Please design the striker that ends a robot's base rotation. It hangs from the underside of an iron turret, 123 mm from the axis, where the casting has a boss 48 mm across and at least 60 mm deep. It strikes a soft steel tongue that lies between 7 and 27 mm below the underside.

The turning drive can press with 9.7 kN. In a runaway the tongue yields at up to 22 kN, and the striker must stay elastic so that only the tongue is replaced. On the inner side a reducer flange ends at 111 mm radius; on the outer side a drum wall begins at 135 mm. The hole is blind, and a damaged striker must come out from below. One per robot, 300 a year.

Room sets the diameter. Between 111 and 135 mm radius a 20 mm pin leaves about 2 mm on either side. It projects 27 mm, to the tongue's far face.

The force acts at the middle of the tongue, 17 mm below the casting. At 22 kN the bending stress is 22,000 × 17 / 785 = 476 MPa. Mild steel would bend, so the pin is 42CrMo4 bar, bought tempered and left tough rather than hardened, since it takes blows.

It is one plain cylinder, 62 mm long: 35 mm sits in the boss, and the rest strikes. It is turned, then ground to 20.03 mm for a press fit in a 20 mm reamed hole. Both ends have a 1 mm chamfer to lead it in. An M8 thread, 12 mm deep in the lower end, takes a puller, because nothing can push the pin out of a blind hole.

The part in CadQuery (millimetres):

```python
"""Stop pin, drawn upside down: z = 0 is the turret's underside, and +z points down, toward the end that strikes."""

import math
import cadquery as cq

SEAM = 155  # foot to the turret's underside
TIGHT = 0.03  # interference of a pressed pin or hub
LEAD = 1  # lead-in chamfer
DRILL_POINT = 140

STOP_BAR_Z = 128
STOP_PIN_D, STOP_PIN_SEAT, STOP_PIN_OUT = 20, 35, SEAM - STOP_BAR_Z
PULLER_D, PULLER_DEPTH = 8, 12
PULLER_DRILL, PULLER_DRILL_DEPTH = 6.8, 14.5

# Tapped hole for the puller, with its pilot drill
puller = (
    cq.Workplane("XZ", origin=(0, 0, STOP_PIN_OUT))
    .polyline([
        (0, 0),
        (PULLER_D / 2, 0),
        (PULLER_D / 2, -PULLER_DEPTH),
        (PULLER_DRILL / 2, -PULLER_DEPTH),
        (PULLER_DRILL / 2, -PULLER_DRILL_DEPTH),
        (0, -PULLER_DRILL_DEPTH - PULLER_DRILL / 2 / math.tan(math.radians(DRILL_POINT / 2))),
    ])
    .close()
    .revolve(360, (0, 0), (0, 1))
)

result = (
    cq.Workplane("XY", origin=(0, 0, -STOP_PIN_SEAT))
    .circle((STOP_PIN_D + TIGHT) / 2)
    .extrude(STOP_PIN_SEAT + STOP_PIN_OUT)
    .faces("<Z or >Z")
    .edges()
    .chamfer(LEAD)
    .cut(puller)
)
```
